This part carries eight ultrasonic transducers round the front of a mobile robot. They must look 10, 30, 50 and 90 degrees to each side of straight ahead. Each has a 38.4 mm body and a 43 mm flange that is glued from behind, all at one height.

The datum is the centre line at the face of the robot's front wall. The part stands on a flat aluminium floor plate, to which it will be joined for good, and ends under the deck 50 mm higher. The deck reaches 30 mm ahead of the datum, and nothing may stick out beyond it. At the sides the part continues the body's walls, whose outer faces are 138 mm from the centre line and whose front edges lie 114.5 mm behind the datum. Loads are only knocks in handling. Dry rooms; 50 a year.

Eight directions at one height suggest one strip with eight flat faces. It is laser cut from 1.6 mm 5052-H32, which folds and welds well, and bent seven times: five bends of 20 degrees and one of 40 at each side. It is powder coated after welding to the floor.

The front faces are 55 mm long. A 43 mm flange then sits 6 mm from each corner, clear of the bends. The next face runs out to the body's side at 138 mm, and the last one continues the wall and stops 0.5 mm short of it. The foremost corner comes 24 mm ahead of the datum, 6 mm inside the deck's edge.

The holes are 38.8 mm, 0.4 over the transducer's body, in the middle of the 50 mm height. That leaves 5.6 mm of metal above and below, enough where only handling loads it.

The model, in FreeCAD:

```python
"""Sonar ring.

The front points to -y. The origin is on the centre line, 224 mm behind the face of the front wall and 224 mm below the top of the floor plate.
"""

import math
import FreeCAD as App
import Part
from FreeCAD import Vector

SHEET = 1.6
BODY_X = 138
DECK_Z = 274
LEDGE_Z = 222.4
SONAR_APEX, SONAR_FACET, SONAR_ANGLES, SONAR_END, SONAR_D = 248, 55, (10, 30, 50), 110, 38.4
SONAR_Z0 = LEDGE_Z + SHEET
SONAR_Z = (SONAR_Z0 + DECK_Z) / 2
Z = Vector(0, 0, 1)


def outline(points):
    """A face within the corners (point, radius); a radius above 0 rounds that corner."""
    path = []
    for (before, _), (p, r), (after, _) in zip(points[-1:] + points[:-1], points, points[1:] + points[:1]):
        if r:
            a, b = (before - p).normalize(), (after - p).normalize()
            half = a.getAngle(b) / 2
            middle = (a + b).normalize()
            path.append([p + a * (r / math.tan(half)), p + middle * (r / math.sin(half) - r), p + b * (r / math.tan(half))])
        else:
            path.append([p])
    edges = []
    for here, onward in zip(path, path[1:] + path[:1]):
        if len(here) > 1:
            edges.append(Part.Arc(*here).toShape())
        edges.append(Part.LineSegment(here[-1], onward[0]).toShape())
    return Part.Face(Part.Wire(edges))


def folded(points, t):
    """The section of a sheet that lies to the left of the line, with its bends."""
    ways = [(b - a).normalize() for a, b in zip(points, points[1:])]
    right, left = [], []
    for p, a, b in zip(points, ways[:1] + ways, ways + ways[-1:]):
        q, turn = p + Z.cross(a + b) * (t / (1 + a.dot(b))), a.cross(b).z
        radii = (0, 0) if abs(turn) < 1e-9 else (2 * t, t) if turn > 0 else (t, 2 * t)
        right.append((p, radii[0]))
        left.append((q, radii[1]))
    return right + left[::-1]


def sonar_corners():
    """The left half of the sonar ring, from its apex backward."""
    points = [Vector(0, -SONAR_APEX, SONAR_Z0)]
    for angle in SONAR_ANGLES:
        way = Vector(math.cos(math.radians(angle)), math.sin(math.radians(angle)), 0)
        length = (BODY_X - points[-1].x) / way.x if angle == SONAR_ANGLES[-1] else SONAR_FACET
        points.append(points[-1] + way * length)
    return points + [Vector(BODY_X, -SONAR_END, SONAR_Z0)]


def sonar_line():
    return [Vector(-p.x, p.y, p.z) for p in sonar_corners()[:0:-1]] + sonar_corners()


line = sonar_line()
ring = outline(folded(line, SHEET)).extrude(Vector(0, 0, DECK_Z - SONAR_Z0))

holes = []
for a, b in zip(line, line[1:]):
    outward = (b - a).cross(Z).normalize()
    centre = (a + b) * 0.5
    centre.z = SONAR_Z
    holes.append(Part.makeCylinder((SONAR_D + 0.4) / 2, 3 * SHEET, centre + outward * SHEET, outward * -1))

result = ring.cut(holes)
Part.show(result)
```
